A hand-operated gas valve closes when its handle turns clockwise by a quarter turn. The spindle turns that into 0.75 mm of downward travel and must stay where it is left.

Datum: the spindle's lower face with the valve open; heights go up from it.
- Bonnet: stainless steel, female thread 12 mm × 3 mm pitch from 0 to 9.45 mm, then a 9 mm bore up to 14 mm.
- Handle: aluminium, with a blind hole 7.0 mm wide and 12 mm deep that starts at 15.15 mm. It must never slip under about 0.5 N m.
- Below: disc springs with a 5.2 mm bore press on the lower face with up to 270 N. A loose button's 4.9 mm peg comes up through them, reaching at most 2.8 mm above the face, and must be guided.
- Outside the gas; operated dry by hand, -10 to 60 °C.
- Quantity: 1,000 a year.

A quarter turn of a 3 mm pitch is the 0.75 mm asked for. On a 12 mm thread the lead angle is only 5.4°, so friction holds the spindle against the disc springs. The thread is 9 mm long, three full turns, and about 8 mm of it still lies in the bonnet's thread with the valve shut.

Above it the shaft drops to about 7 mm, clears the 9 mm bore and fills the handle's hole to its full depth, 27.15 mm above the lower face. A straight knurl, 7.09 mm over its crests, bites into the aluminium when the handle is pressed on.

A 5 mm hole, 4.6 mm deep, guides the peg and leaves a flat ring for the disc springs to bear on. I turn the piece from 303 bar, which cuts cleanly and never meets the gas. Silver plating keeps it from seizing in the stainless bonnet.

The part in CadQuery (millimetres):

```python
"""Spindle."""

from math import radians, tan
import cadquery as cq

DRILL_POINT = 140  # degrees
LEAD = 0.6
PLAY = 0.2
FOIL = 0.15
DOME = 0.6
BUTTON_H = 2
PEG_D = 5
PEG_H = 4
BUTTON_RISE = DOME + FOIL
MANUAL_LIP = 25.5
PLATE_Z, PLATE_H = 40.2, 3.5
THREAD_D, THREAD_PITCH, THREAD_END = 12, 3, 9  # self-locking at 5.4 degrees
TRAVEL = THREAD_PITCH / 4  # what exceeds the stroke goes into two disc springs, which then press with 270 N
WASHER_STACK = 1.45
HANDLE_Z = PLATE_Z + PLATE_H + TRAVEL + 2 * PLAY
SPINDLE_D, SPINDLE_IN, KNURL_GRIP = 7, 12, 0.09  # straight knurl
SPINDLE_Z = MANUAL_LIP + BUTTON_RISE + BUTTON_H + WASHER_STACK
SPINDLE_L = HANDLE_Z + SPINDLE_IN - SPINDLE_Z


def peg_hole():
    depth = PEG_H + LEAD
    point = PEG_D / 2 / tan(radians(DRILL_POINT / 2))
    return (
        cq.Workplane("XZ")
        .polyline([(0, 0), (PEG_D / 2, 0), (PEG_D / 2, depth), (0, depth + point)])
        .close()
        .revolve(360, (0, 0, 0), (0, 1, 0))
    )


result = (
    cq.Workplane("XY")
    .circle(THREAD_D / 2)
    .extrude(THREAD_END)
    .edges("%CIRCLE")
    .chamfer(LEAD)
    .faces(">Z")
    .workplane()
    .circle((SPINDLE_D + KNURL_GRIP) / 2)
    .extrude(SPINDLE_L - THREAD_END)
    .faces(">Z")
    .edges()
    .chamfer(LEAD)
    .cut(peg_hole())
)
```
